A chain on a roller conveyor passes through a small sheet-metal well, and the well's open front needs a lid that a fitter takes off to reach the chain. Take the bottom middle of the well as zero. The well is 156 wide, and its side walls end 100 up.

Flush above them stands the wall of the chain's case, 2 mm thick. It has two 5 mm holes at x = ±35, 125.5 up, for 6.3 mm tapping screws. Conveyor rollers turn overhead, in front of that wall, with their undersides at 160.5. The lid must need a tool to remove, and it sees no load but the odd knock from a boot or a broom. Make 160 a year, four for each cell.

A flat plate is enough, because well and case wall are flush. It is 156 wide like the well, so it covers both front edges without sticking out, and 150.5 high. That takes it from the well's floor to 50 mm up the case wall, past the joint between the two and past the screws. The top edge stays 10 under the turning rollers.

Two 7 mm holes at 125.5 take the tapping screws with some play, since the holes they meet belong to a different sheet from the well. Both screws sit near the top, where there is a wall to hold them. The lower edge is therefore kept in place only by the plate's own stiffness, and I use 3 mm S235 for that reason.

It is laser-cut with 4 mm corners and powder coated. There are no bends, so it can go on either way round.

CAD program (FreeCAD, mm):

```python
"""Well lid, drawn lying flat. y is the height over the shop floor: the bottom middle of the well, the brief's zero, lies at y = 409.5."""

import FreeCAD as App
import Part
from FreeCAD import Vector

INFEED_SPAN = 736
INFEED_T = 3
INFEED_STAY = (INFEED_SPAN, 90, 12)
STAY_Z = 465
CASE_Z = STAY_Z + INFEED_STAY[1] / 2
CASE_GAP = 0.5
SPROCKET_WELL_WEB = 156
SPROCKET_WELL_FIRST = 100
WELL_Z, LID_SCREWS = CASE_Z - CASE_GAP - SPROCKET_WELL_FIRST, [(x, 535) for x in (-35, 35)]


def oblong(x0, x1, y0, y1, r, thick):
    block = Part.makeBox(x1 - x0, y1 - y0, thick, Vector(x0, y0, 0))
    corners = [e for e in block.Edges if e.BoundBox.ZLength > thick / 2]
    return block.makeFillet(r, corners)


def make_well_lid():
    lid = oblong(-SPROCKET_WELL_WEB / 2, SPROCKET_WELL_WEB / 2, WELL_Z, 560, 4, INFEED_T)
    holes = [Part.makeCylinder(7 / 2, INFEED_T + 2, Vector(x, z, -1)) for x, z in LID_SCREWS]
    return lid.cut(holes)


result = make_well_lid()
Part.show(result)
```
